Design the support for a belt idler in a machine tool's main drive. The idler's stud is clamped in a slotted rail, and this part carries the rail above the bed.
- Datum: the bed's flat top, and the vertical plane of the rail's back.
- Bed: two M10 threads, 30 mm apart, 44 mm behind the rail's plane.
- Rail: 10 mm thick, with four M10 threads in a rectangle 30 wide and 36 high, centred 108 mm above the bed and over the bed's threads.
- Load: the belts pull the idler with about 500 N, of which 365 N is downward and 340 N sideways. The pull acts 42 mm in front of the rail's back; the idler can stand up to 166 mm to the left.
- Room: a casting stands 32 mm to the right of the threads' centre line.
- Oil mist and belt dust; 60 a year.

Two flat faces at right angles, each with a few screws, is what a rolled angle already is. I saw 60 mm off a 150 x 75 x 10 angle in S235 and drill it in a jig. Welding or casting would add work and give nothing more.

The long leg stands up, so the rail's upper screws at 126 mm still have 24 mm of steel above them. The short leg is the foot. At 60 mm wide the bracket ends 2 mm short of the casting on its right.

The downward pull acts 47 mm in front of the middle of the upright leg: 365 x 47 = 17.2 N m. Across the lower pair of rail screws the leg's section modulus is (60 - 22) x 10² / 6 = 633 mm³, so it sees 27 MPa. With the idler at the far end of its slot, bending in the plane of the leg adds about 13 MPa.

All six holes are 11 mm, for M10 screws. The play in the foot lets the fitter turn the idler square to the belts. It can't correct a rolled leg that leans forward or back: that takes a shim under one edge of the foot.

The model, in CadQuery:

```python
"""Idler bracket."""

import cadquery as cq

PLINTH_TOP = 320
BELT_Y = 264
IDLER_AT = cq.Vector(-605, BELT_Y, 428)
IDLER_FACE = 296
IDLER_ANGLE = (75, 150, 10)
IDLER_FOOT = cq.Vector(-512, IDLER_FACE + IDLER_ANGLE[2], PLINTH_TOP)

CLEARANCE = {4: 4.5, 5: 5.5, 6: 6.6, 8: 9, 10: 11, 12: 13.5, 16: 17.5, 20: 22}


def make_idler_bracket():
    """A length of angle 150 x 75 x 10

    Drawn in the machine's coordinates: the bed's top is at z = 320, the rail's back
    at y = 306 with the foot toward +y, and the centre line of the bed's threads at x = -512.
    """
    foot, height, t = IDLER_ANGLE
    bracket = (
        cq.Workplane("YZ", origin=IDLER_FOOT.toTuple())
        .polyline([(0, 0), (foot, 0), (foot, t), (t, t), (t, height), (0, height)])
        .close()
        .extrude(30, both=True)
    )
    foot_holes = (
        cq.Workplane("XY", origin=(IDLER_FOOT.x, IDLER_FOOT.y + 44, PLINTH_TOP))
        .pushPoints([(-15, 0), (15, 0)])
        .circle(CLEARANCE[10] / 2)
        .extrude(t)
    )
    rail_holes = (
        cq.Workplane("XZ", origin=(IDLER_FOOT.x, IDLER_FOOT.y + t, IDLER_AT.z))
        .rarray(30, 36, 2, 2)
        .circle(CLEARANCE[10] / 2)
        .extrude(t)
    )
    return bracket.cut(foot_holes).cut(rail_holes)


result = make_idler_bracket()
```
